In the wrist of an artificial hand, two hardened 3 x 10 mm pins lock the bend. This piece joins them so that one push-button draws both. Seen along the hinge axis, which is the datum, the pins stand 7.36 mm to each side and 4.25 mm below. The button's M3 stud, 4 mm long with the first 1.1 mm undercut, comes in on the axis. The piece rests on the inner face of a 4.5 mm thick upright. The pins pass through that upright and must reach 2.4 mm into the plate behind it, which starts 4.6 mm from the inner face. Pressing moves everything 2.8 mm away from the upright, against a spring of 4 to 7 N. A cable bush tops out 7.8 mm below the axis, and the cable itself passes 6.7 mm from the upright's inner face. The locking load stays in the upright and the plate. 150 are made yearly.

Only the spring's few newtons pass through this piece. What matters is that the pins stand parallel and at the right pitch, or they jam in the upright. I make it a flat plate of 304 stainless, 3 mm thick: enough length to hold the pressed pins square and to engage nearly four turns of the M3 stud beyond its undercut. Pressed in, its far face is 5.8 mm from the upright, still clear of the cable. A 4 mm stud is not: its end stands 1 mm out of that face, so it comes to 6.8 mm and rubs on the cable at 6.7 mm. I therefore ask the button's designer to shorten the stud to 3.5 mm; it then stops 0.4 mm short of the cable and still fills the plate's thread.

The outline is a belt round three circles, 3 mm in radius at the pins and 4 mm at the stud. Its lower edge is 7.25 mm below the axis and passes over the bush.

The outline is laser cut. A laser cannot hold a press fit, so the pin holes are reamed to 2.98 mm in a jig, with lead-ins, and the thread is tapped in the same jig.

The model, in CadQuery:

```python
"""Lock carrier. Carries the two lock pins, which stay guided in the upright. Drawn flat: the face at Z = 0 rests on the upright, and the hinge axis stands at X = 0, Y = 17."""

import math
import cadquery as cq

PRESS = 0.02
BEND_Z = 17
LOCK_PIN = (3, 10)
LOCK_R = 8.5
LOCK_ANGLE = 60
CARRIER_THICK = 3
LOCK_STUD = (3, 3.5)  # thread and length; 4 long, it would rub on the cable
STUD_WALL_R = 4


def polar(radius, angle):
    return radius * math.cos(math.radians(angle)), radius * math.sin(math.radians(angle))


drop, pin_x = polar(LOCK_R, LOCK_ANGLE)
pin_y = BEND_Z - drop
LOCK_PINS = [(side * pin_x, pin_y) for side in (1, -1)]

# The sloping sides touch the round ends at this angle from the X axis
lean = LOCK_ANGLE - math.degrees(math.asin((STUD_WALL_R - LOCK_PIN[0]) / LOCK_R))
pin_dx, pin_dy = polar(LOCK_PIN[0], lean)
stud_dx, stud_dy = polar(STUD_WALL_R, lean)

carrier = (
    cq.Workplane("XY")
    .moveTo(-pin_x, pin_y - LOCK_PIN[0])
    .lineTo(pin_x, pin_y - LOCK_PIN[0])
    .tangentArcPoint((pin_x + pin_dx, pin_y + pin_dy), relative=False)
    .lineTo(stud_dx, BEND_Z + stud_dy)
    .threePointArc((0, BEND_Z + STUD_WALL_R), (-stud_dx, BEND_Z + stud_dy))
    .lineTo(-pin_x - pin_dx, pin_y + pin_dy)
    .tangentArcPoint((-pin_x, pin_y - LOCK_PIN[0]), relative=False)
    .close()
    .extrude(CARRIER_THICK)
)

# Thread for the lock stud
carrier = (
    carrier.faces(">Z").workplane(origin=(0, 0, CARRIER_THICK))
    .pushPoints([(0, BEND_Z)])
    .hole(LOCK_STUD[0])
)

# Press fits for the lock pins
carrier = (
    carrier.faces(">Z").workplane(origin=(0, 0, CARRIER_THICK))
    .pushPoints(LOCK_PINS)
    .cskHole(LOCK_PIN[0] - PRESS, LOCK_PIN[0] + 0.6, 90)
)

result = carrier
```
